- Closes the gear pocket of a wall crawler's drive case and carries the outer ends of two wheel axles and three idler pins. 40 a year, half for left-hand cases, half for right.
- Datum: midway between the axles, on the case's face; x along the case, y up.
- Axles at x = ±48, each in a bearing 28 × 8 mm with a shaft seal 26 × 6 outside it; up to 1,300 N radially.
- Idler pins with 8 mm spigots at x = -24, 0 and 24; 1,330 N each.
- Pocket 29 mm wide round both axles, 53 mm across at x = 48. Grease inside, IP67 outside.
- Case has M3 threads at (-63.5, ±15.5), (-26, ±21.5), (13, ±21.5), (76.5, ±19), and 4 mm dowels at (-6, ±21.5), 4 mm proud.
- Room: a ledge at y = 36. Wheels turn 14 mm out from the face, 18 mm out within 28 mm of each axle.

The gears need true centre distances, so bearing seats, pin holes and dowel pockets are all milled from the inside in one set-up, in 6061-T6. One dowel pocket is round; the other is 0.6 mm longer than wide, so it only stops rotation.

Material stands where something needs depth. The rim is 5 mm. A spine of 8 mm gives each pin a seat as long as its diameter. Two 36 mm bosses rise to 16 mm: 8.2 for the bearing, 6 for the seal, and a 1.8 mm web between them. They reach into the recess of the wheels, under the 18 mm limit.

The fillets between the spine and its dowel rib have a radius of 5 mm, which clears the 5.5 mm heads of the cap screws at (13, ±21.5) by 0.25. Fillets of 6.5 mm would stand 0.06 mm in their way.

An O-ring of 1.5 mm cord follows the pocket in a groove 1.2 deep, so it is squeezed by 0.3. Apart from the dowel slot, the shape is symmetrical about the line of the axles, so one cover serves both sides. Two M3 threads let its own screws jack it up by 2 mm, to start it off the dowels.

CAD program (CadQuery, mm):

```python
"""Drive cover."""

import cadquery as cq

SIDES = (-1, 1)
LEAD = 0.5  # lead-in chamfer of bores, spigots and shaft ends
CLEARANCE = {3: 3.4, 4: 4.5, 5: 5.5, 6: 6.6}
GROOVE_W = 2.1
GROOVE_DEPTH = 1.2
SEAL_LINE = 2.4  # from a pocket's wall to the middle of the O-ring round it
DOWEL_LEAD, DOWEL_SLOT = 0.3, 0.6  # a dowel pocket's lead-in, and how much longer than wide the second of a pair is
AXLE_Y = 48
SPUR_MODULE = 1
SPUR_TEETH = 24
IDLER_Y = (-SPUR_MODULE * SPUR_TEETH, 0, SPUR_MODULE * SPUR_TEETH)
IDLER_SPIGOT = 8
WHEEL_POCKET = 53
SPUR_POCKET = 29
AXLE_BEARING = (12, 28, 8)
AXLE_SEAL = (17, 26, 6)
AXLE_FLOAT = 0.2
COVER_T, COVER_RIM, COVER_RIB, COVER_BOSS_D, COVER_BOSS = 8, 5, (-11, 8), 36, 16
COVER_SCREWS = [(y, s * z) for y, z in ((-63.5, 15.5), (-26, 21.5), (13, 21.5), (76.5, 19)) for s in SIDES]
COVER_DOWELS, COVER_JACKS, DOWEL_PROUD = [(-6, s * 21.5) for s in SIDES], [(3.5, s * 21.5) for s in SIDES], 4


def turned(spots, *profile):
    """Revolves a closed profile of (diameter, z) about Z, at each of the spots."""
    body = (
        cq.Workplane("XZ")
        .polyline([(d / 2, z) for d, z in profile])
        .close()
        .revolve(360, (0, 0, 0), (0, 1, 0))
        .val()
    )
    return cq.Workplane("XY").pushPoints(spots).eachpoint(lambda loc: body.moved(loc))


def seat(d, depth, lead=LEAD):
    return (d + 2 * lead, 0), (d, lead), (d, depth)


def dowel_pocket(spot, d):
    """Blind, so that the dowel cannot walk out."""
    depth = DOWEL_PROUD + LEAD
    end = depth + d / 2
    return turned([spot], (0, 0), *seat(d, depth, DOWEL_LEAD), (d - 0.2, depth), (d - 0.2, end), (0, end))


def dowel_pair(spots, d):
    """A round pocket locates the piece, and a slot that points at it only keeps it from turning, so the dowels' distance needn't be close"""
    first, second = spots
    mouth = d + 2 * DOWEL_LEAD
    plane = cq.Workplane("XY", origin=(*second, 0))
    slot = plane.slot2D(d + DOWEL_SLOT, d, 90).extrude(DOWEL_PROUD + LEAD)
    lead = plane.slot2D(mouth + DOWEL_SLOT, mouth, 90).extrude(DOWEL_LEAD, taper=45, combine=False)
    return dowel_pocket(first, d), slot, lead


def gear_room(more, depth):
    """The drive case's gear pocket, or something that runs round it."""
    width = SPUR_POCKET + 2 * more
    return (
        cq.Workplane("XY")
        .slot2D(2 * AXLE_Y + width, width)
        .extrude(depth)
        .union(cq.Workplane("XY").center(AXLE_Y, 0).circle(WHEEL_POCKET / 2 + more).extrude(depth))
        .edges("|Z")
        .edges(cq.selectors.BoxSelector((1, -WHEEL_POCKET, -1), (AXLE_Y - 1, WHEEL_POCKET, depth + 1)))
        .fillet(10 - more)
    )


def make_drive_cover():
    """The same on both sides; it carries the outer bearings, the seals and the idlers"""
    axles, floor = [(s * AXLE_Y, 0) for s in SIDES], AXLE_BEARING[2] + AXLE_FLOAT
    half = [(-75, 26), (12, 26), (26, 32), (84, 32)]

    cover = (
        cq.Workplane("XY")
        .polyline([(x, -y) for x, y in half] + half[::-1])
        .close()
        .extrude(COVER_RIM)
        .edges("|Z and <X")
        .fillet(12)
        .edges("|Z and >X")
        .fillet(16)
        .edges("|Z")
        .edges(cq.selectors.BoxSelector((10, -40, -1), (30, 40, COVER_RIM + 1)))
        .fillet(10)
    )

    # for the idlers' pins, with a rib for the dowels
    rim = cq.Workplane("XY", origin=(0, 0, COVER_RIM))
    width = COVER_BOSS_D + 1
    rib = (
        rim.center(sum(COVER_RIB) / 2, 0)
        .rect(COVER_RIB[1] - COVER_RIB[0], 2 * half[0][1])
        .extrude(COVER_T - COVER_RIM)
    )
    spine = (
        rim.slot2D(2 * AXLE_Y + width, width)
        .extrude(COVER_T - COVER_RIM)
        .union(rib)
        .edges("|Z")
        .edges(
            cq.selectors.BoxSelector(
                (-AXLE_Y / 2, -COVER_BOSS_D / 2 - 1, COVER_RIM - 1),
                (AXLE_Y / 2, COVER_BOSS_D / 2 + 1, COVER_T + 1),
            )
        )
        .fillet(5)  # clear of the cap screws' heads
    )
    bosses = (
        cq.Workplane("XY", origin=(0, 0, COVER_T))
        .pushPoints(axles)
        .circle(COVER_BOSS_D / 2)
        .extrude(COVER_BOSS - COVER_T)
    )
    cover = cover.union(spine).union(bosses)

    seal_groove = gear_room(SEAL_LINE + GROOVE_W / 2, GROOVE_DEPTH).cut(
        gear_room(SEAL_LINE - GROOVE_W / 2, GROOVE_DEPTH)
    )
    cover = cover.cut(seal_groove)

    seal_d, seal_floor = AXLE_SEAL[1], COVER_BOSS - AXLE_SEAL[2]
    cover = cover.cut(
        turned(
            axles,
            (0, 0),
            *seat(AXLE_BEARING[1], floor),
            (22, floor),
            (22, seal_floor),
            (seal_d, seal_floor),
            (seal_d, COVER_BOSS - LEAD),
            (seal_d + 2 * LEAD, COVER_BOSS),
            (0, COVER_BOSS),
        )
    )
    cover = cover.cut(turned([(y, 0) for y in IDLER_Y], (0, 0), *seat(IDLER_SPIGOT, COVER_T, 0.3), (0, COVER_T)))

    for tool in dowel_pair(COVER_DOWELS, 4):
        cover = cover.cut(tool)

    screws = cq.Workplane("XY").pushPoints(COVER_SCREWS).circle(CLEARANCE[3] / 2).extrude(COVER_RIM)
    jacks = cq.Workplane("XY").pushPoints(COVER_JACKS).circle(3 / 2).extrude(COVER_T)
    return cover.cut(screws).cut(jacks)


result = make_drive_cover()
```
